We need the lid over the battery compartment in a pallet shuttle's deck. Dealers open it often, sometimes in a cramped lane, and pallets pass close above, so it has to lie flush and have nothing standing up.

The opening is 428 x 318 mm with 21 mm corner radii, in a deck 1.5 mm thick. A ledge reaches in 16 mm all round, level with the deck's underside. Measured from the opening's centre, four 10 mm magnets sit flush in the ledge at ±170, ±150.5. The ledge is cut away at two opposite corners, around (207, −152) and (−207, 152). The lid sees hands and dust, and braking below 1 m/s². 300 a year.

Magnets in the ledge call for a steel lid, and a deck of 1.5 mm for the same sheet, so that it lies flush. DC01 is cut by laser, brushed and powder coated. It stays flat: the ledge carries it almost all round, and no bend or handle is needed.

The lid is 426 x 316 with 20 mm corners, 1 mm clear of the opening on every side. It weighs 426 × 316 × 1.5 mm³ of steel, about 1.6 kg. Braking pushes it with less than 2 N, and the opening's edges stop it if it ever slides.

A flush lid gives fingers no hold. A half-round notch, 10 mm across, is therefore cut into each of the four corners, and two of them always lie right over the places where the ledge is missing. A screwdriver goes in there and levers the lid up against the magnets, from whichever of these two corners can be reached.

Two notches would work only one way up. The lid is flat and drops in upside down just as well; a single pair would then lie at the other two corners, around (207, 152) and (−207, −152), where the ledge is whole and no screwdriver gets under the lid. With all four, it opens whichever way up it was dropped in.

The model, in build123d:

```python
"""Hatch."""

import math
from build123d import *

SKIN = 1.52
HATCH_SIZE = (426, 316)
HATCH_RADIUS = 20
PRY_NOTCH = 10


def polar(radius, angle):
    return radius * math.cos(math.radians(angle)), radius * math.sin(math.radians(angle))


def pry_places():
    """The middles of the hatch's notches, one at each corner, so that it opens either way up."""
    x, y = polar(HATCH_RADIUS, 45)
    return GridLocations(HATCH_SIZE[0] - 2 * (HATCH_RADIUS - x), HATCH_SIZE[1] - 2 * (HATCH_RADIUS - y), 2, 2)


with BuildPart() as hatch:
    with BuildSketch():
        RectangleRounded(*HATCH_SIZE, HATCH_RADIUS)
        with pry_places():
            Circle(PRY_NOTCH / 2, mode=Mode.SUBTRACT)
    extrude(amount=SKIN)

result = hatch.part
```
